A robot vacuum backs on to this station base from the front, and its two 120 mm mop pads are washed there in water 8 mm above the room's floor. Measured from the station's middle at floor level, with y rearward, the station's outline is 402 by 266 mm and leans in by 0.6°; a shell with a 3 mm wall and, behind y 98, a rear cover with a 2.5 mm wall stand on it at height 60. The parked robot's 68 mm tyres have their axle at y −50 and their inner faces at x ±103, and the pads' middles are at (±61, 35). Incoming pads pass 12.3 mm over the floor. Screws hold a bay lining at (±191, −92), (±171, 14) and (±82, 109), height 11, leaf contacts at (±30, 126, 30), a beacon at (16, 126, 60) and a probe at (−14, 126, 13); a hose drains at (−135, 25), past the comb at x −125 of a washboard that lies loose in the basin. The feet of two pipes, for dust and drying air, are glued on at (±114.6, 107.8); their bores are 31.3 mm, and the dust pipe's seal meets the robot's port. The base carries 150 N beside mains parts; 50,000 a year.

The base must hold water, guide a robot and support the station, so I mould it in one piece as a tray in flame-retardant ABS, drawn upward. Its floor is 2.5 mm thick and runs out in front as a lip with a small ramp.

A kerb 11.2 mm high rings the basin: over the 8 mm water, yet under the incoming pads. The pads reach forward to y −25, between the tyres, so the basin has a tongue there, 196 mm wide, that ends at y −38. The basin's floor falls 1.2 mm to the left, toward a shallow sump under the hose.

Two rails leave 0.6 mm to each tyre's inner face and so centre the robot. Chocks 1 mm high, just ahead of the axle, help it to stay put. Twelve wall ribs rise 5 mm over the rim; the eight at the sides leave the shell 0.15 mm of play. Bosses and posts carry the screwed-on neighbours, and two rings 31.1 mm across centre the pipes' feet.

The part in build123d (millimetres):

```python
"""Plinth."""

from math import acos, atan2, copysign, cos, degrees, radians, sin, tan
from build123d import *

DRAFT = 0.6
THIN = 2
SCREW, SMALL_SCREW = 2.9, 2.2  # thread-forming screws for plastics
BOSS = {SCREW: 6.2, SMALL_SCREW: 4.8}
PILOT = {SCREW: 2.4, SMALL_SCREW: 1.85}
PILOT_DEPTH = 9
CORE = 3.3
PEG = 2
PEG_OFF = 5.5
ROBOT_Y = -50  # its centre when docked
PLATE = (30, 152)
PLATE_Y = 158.2
BAY_FLOOR = 2.5
WHEEL_W = 20
ARM_X = 88
WHEEL_IN = 15
WIDTH = 402
DEPTH = 266
LIP_Y = -139
FRONT_R, BACK_R, SKIN = 27, 33, 3
PLINTH_TOP = 60
BAY_X = 181
BAY_R = 169.5
LINER_SCREWS, LINER_EAR_Z = ((191, -92), (171, 14), (82, 109)), 11
RAIL_X, RAIL_Y, RAIL_TOP, CHOCK_Y, CHOCK_TOP = ARM_X + WHEEL_IN - 0.6, (-38, -80, -104), 6.5, ROBOT_Y - 8.4, 3.5
PIPE_ANGLE = 36
PIPE_R = 195
PIPE = (PIPE_R * sin(radians(PIPE_ANGLE)), ROBOT_Y + PIPE_R * cos(radians(PIPE_ANGLE)))
BASIN_Y, BASIN_TONGUE, BASIN_FALL, KERB_TOP, KERB_RAMPS = (-38, -24), 98, 1.2, 11.2, (41, 61, 81)
COMB_X = -125
SUMP = (-135, 25)
SUMP_D = 17
SUMP_Z = 1.3
PROBE = (-14, 126)
PROBE_Z = 13
LEAF_POST = (PLATE[0], 126)
LEAF_Z = (30, 50)
LEAF_Y = 129.4, 121, ROBOT_Y + PLATE_Y - 0.3  # a leaf contact's root, its stem, and its nose, which presses on the robot's charging plate
BEACON_POST, BEACON_Z = (16, 126), 60


def rect(u0, u1, v0, v1, r=0):
    with BuildSketch() as s:
        with Locations(((u0 + u1) / 2, (v0 + v1) / 2)):
            RectangleRounded(abs(u1 - u0), abs(v1 - v0), r) if r else Rectangle(abs(u1 - u0), abs(v1 - v0))
    return s.sketch


def discs(d, *centres):
    with BuildSketch() as s:
        with Locations(*centres or [(0, 0)]):
            Circle(d / 2)
    return s.sketch


def outline(*corners):
    """A polygon; a corner (u, v, r) is rounded."""
    clockwise = sum(a[0] * b[1] - a[1] * b[0] for a, b in zip(corners, [*corners[1:], corners[0]])) < 0
    with BuildSketch() as s:
        Polygon(*[c[:2] for c in (corners[::-1] if clockwise else corners)], align=None)
        for u, v, r in [c for c in corners if len(c) == 3]:
            fillet(s.vertices().sort_by_distance((u, v, 0))[0], r)
    return s.sketch


def shape(*sketches, less=(), within=None):
    with BuildSketch() as s:
        add(list(sketches))
        if less:
            add(list(less), mode=Mode.SUBTRACT)
        if within:
            add(within, mode=Mode.INTERSECT)
    return s.sketch


def capsule(length, r0, r1):
    """Two rounds, at the origin and at length along u, and their tangents."""
    lean = degrees(acos((r0 - r1) / length))
    with BuildSketch() as s:
        with BuildLine():
            a = CenterArc((0, 0), r0, lean, 360 - 2 * lean)
            b = CenterArc((length, 0), r1, -lean, 2 * lean)
            Line(a @ 1, b @ 0)
            Line(b @ 1, a @ 0)
        make_face()
    return s.sketch


def polar(r, angle, centre=(0, 0)):
    return centre[0] + r * cos(radians(angle)), centre[1] + r * sin(radians(angle))


def both(*points):
    """The points and their mirror images across x = 0."""
    return [(side * p[0], *p[1:]) for p in points for side in (-1, 1)]


def taper(height, draft=DRAFT):
    return height * tan(radians(draft))


def prism(sketch, a, b, axis="z", draft=DRAFT):
    """The sketch, laid across the axis at a and drawn in by the draft on its way to b. Across x it reads (y, z), across y (x, z)."""
    plane, sign = {"z": (Plane.XY, 1), "x": (Plane.YZ, 1), "y": (Plane.XZ, -1)}[axis]
    way = (0, 0, abs(b - a))
    solids = [Solid.extrude_taper(f, way, draft) if draft else Solid.extrude(f, way) for f in sketch.faces()]
    return [plane.offset(sign * a).location * (s if sign * (b - a) > 0 else s.mirror(Plane.XY)) for s in solids]


def pad(sketches, a, b, axis="z", draft=DRAFT, mode=Mode.ADD):
    """Extrudes one sketch, or a list of them, from its root a to its tip b."""
    add([s for k in (sketches if isinstance(sketches, list) else [sketches]) for s in prism(k, a, b, axis, draft)], mode=mode)


def pocket(sketches, a, b, axis="z", draft=DRAFT):
    """Cuts from the mouth a to the floor b."""
    pad(sketches, a, b, axis, draft, Mode.SUBTRACT)


def block(sketches, a, b, axis="z", mode=Mode.ADD):
    pad(sketches, a, b, axis, 0, mode)


def cut(sketches, a, b, axis="z"):
    pad(sketches, a, b, axis, 0, Mode.SUBTRACT)


def bosses(points, root, tip, axis="z", screw=SCREW, depth=PILOT_DEPTH):
    """Bosses with pilot holes for thread-forming screws."""
    pad(discs(BOSS[screw] + 2 * taper(abs(tip - root)), *points), root, tip, axis)
    pocket(discs(PILOT[screw], *points), tip, tip + copysign(depth, root - tip), axis)


def behind(screw, unit):
    """Where a unit's peg stands: on the far side of its screw."""
    return polar(PEG_OFF, degrees(atan2(screw[1] - unit[1], screw[0] - unit[0])), screw)


def pegged_boss(at, unit, root, tip, **pilot):
    """The boss of a unit that has one screw, with a web behind it that carries the peg."""
    half = PEG / 2 + 0.4 + taper(abs(tip - root))
    pad(Pos(*at) * Rot(Z=degrees(atan2(at[1] - unit[1], at[0] - unit[0]))) * capsule(PEG_OFF, half, half), root, tip)
    pad(discs(PEG, behind(at, unit)), tip, tip + copysign(1.4, tip - root), draft=5)
    bosses([at], root, tip, **pilot)


def footprint(z, inset=0):
    """The station's outline at a height; it tapers by the draft."""
    inset += taper(z)
    x, y = WIDTH / 2 - inset, DEPTH / 2 - inset
    return outline((-x, -y, FRONT_R - inset), (x, -y, FRONT_R - inset), (x, y, BACK_R - inset), (-x, y, BACK_R - inset))


PIPES = both(PIPE)


def basin(inset):
    """The basin's outline, and its tongue, which reaches forward between the tyres."""
    tongue = rect(inset - BASIN_TONGUE, BASIN_TONGUE - inset, BASIN_Y[0] + inset, 0, 6 - inset)
    return [shape(rect(-200, 200, BASIN_Y[1] + inset, 200), within=discs(2 * (BAY_R - 0.3 - inset), (0, ROBOT_Y))), tongue]


def basin_floor(x):
    """It falls to the comb, behind which the sump lies."""
    return BAY_FLOOR + BASIN_FALL * (x - COMB_X) / (BAY_R - COMB_X)


with BuildPart() as p:
    pad(footprint(0), 0, PLINTH_TOP)
    pocket(footprint(PLINTH_TOP, 2.1), PLINTH_TOP, BAY_FLOOR)
    pocket(rect(-BAY_X, BAY_X, -DEPTH, -100), PLINTH_TOP, BAY_FLOOR)
    # The lip in front, with its ramp
    block(outline((-195, -120), (-178, LIP_Y, 16), (178, LIP_Y, 16), (195, -120)), 0, BAY_FLOOR)
    cut(outline((LIP_Y - 1, 1.1), (LIP_Y + 6, BAY_FLOOR), (LIP_Y + 6, BAY_FLOOR + 1), (LIP_Y - 1, BAY_FLOOR + 1)), -WIDTH / 2, WIDTH / 2, "x")
    # Ribs, whose tips locate the shell and the rear cover
    x, y = WIDTH / 2 - 2, DEPTH / 2 - 2
    with BuildPart():
        pad([rect(s * (x - 8), s * x, v - 1.3, v + 1.3) for s in (-1, 1) for v in (-70, -10, 50, 90)] + [rect(u - 1.3, u + 1.3, y - 7, y) for u in (-150, -74, 74, 135)], 1, PLINTH_TOP + 5)
        with BuildPart(mode=Mode.SUBTRACT):
            block(footprint(0, -5), PLINTH_TOP, PLINTH_TOP + 6)
            pocket(footprint(PLINTH_TOP, SKIN + 0.15), PLINTH_TOP, PLINTH_TOP + 6)
    bosses(both(*LINER_SCREWS), BAY_FLOOR, LINER_EAR_Z)
    posts = [*((at, LEAF_Z[0]) for at in both(LEAF_POST)), (BEACON_POST, BEACON_Z), (PROBE, PROBE_Z)]
    for (u, v), tip in posts:
        pad(rect(u - BOSS[SCREW] / 2 - taper(tip), u + BOSS[SCREW] / 2 + taper(tip), v, y + 0.2), 1, tip - 1)
    bosses(both(LEAF_POST), BAY_FLOOR, LEAF_Z[0], depth=PILOT_DEPTH + 1)
    pegged_boss(BEACON_POST, (0, BEACON_POST[1]), BAY_FLOOR, BEACON_Z, depth=PILOT_DEPTH + 1)
    bosses([PROBE], BAY_FLOOR, PROBE_Z)
    for at, tip in posts[:-1]:
        pocket(discs(CORE + 2 * taper(tip), at), 0, tip - PILOT_DEPTH - 2.5)
    pad([rect(u - 3, u + 3, LEAF_Y[0] + 0.1 - taper(LEAF_Z[0]), y + 0.4) for u, _ in both(LEAF_POST)], 1, LEAF_Z[0] + 1.2)  # keep the leaves from turning
    # The basin with its sump; ramps lead a sagging pad over the kerb
    front = BASIN_Y[0]
    with BuildPart():
        pad([rect(x - 1, x + 1, front - 9, front + 1) for u in KERB_RAMPS for x in (-u, u)], BAY_FLOOR, KERB_TOP)
        cut(outline((front + 0.5, KERB_TOP), (front - 10, KERB_TOP - 5.5), (front - 10, KERB_TOP)), -BASIN_TONGUE, BASIN_TONGUE, "x")
    pad(basin(0), BAY_FLOOR, KERB_TOP)
    with BuildPart(mode=Mode.SUBTRACT):
        pad(basin(THIN), KERB_TOP, BAY_FLOOR)
        block(outline((-BAY_R, BAY_FLOOR), (COMB_X, BAY_FLOOR), (BAY_R, basin_floor(BAY_R)), (BAY_R, KERB_TOP), (-BAY_R, KERB_TOP)), front, DEPTH, "y", Mode.INTERSECT)
    pocket(discs(SUMP_D, SUMP), BAY_FLOOR, SUMP_Z, draft=30)
    # Rails between the wheels centre the robot on its ports; chocks help the wheel drives to hold it against the contacts and seals
    rear, knee, nose = RAIL_Y
    for s in (-1, 1):
        pad(outline(*((s * (RAIL_X - u), v) for u, v in ((0, rear), (0, knee), (9, nose), (11, nose), (2, knee), (2, rear)))), BAY_FLOOR, RAIL_TOP)
        block(outline((CHOCK_Y + 3, BAY_FLOOR), (CHOCK_Y, CHOCK_TOP), (CHOCK_Y - 1.5, CHOCK_TOP), (CHOCK_Y - 9, BAY_FLOOR)), s * (RAIL_X - 1), s * (RAIL_X + WHEEL_W + 2), "x")
    block([shape(discs(31.1, c), less=[discs(28, c)]) for c in PIPES], BAY_FLOOR, BAY_FLOOR + 3)

result = p.part
```
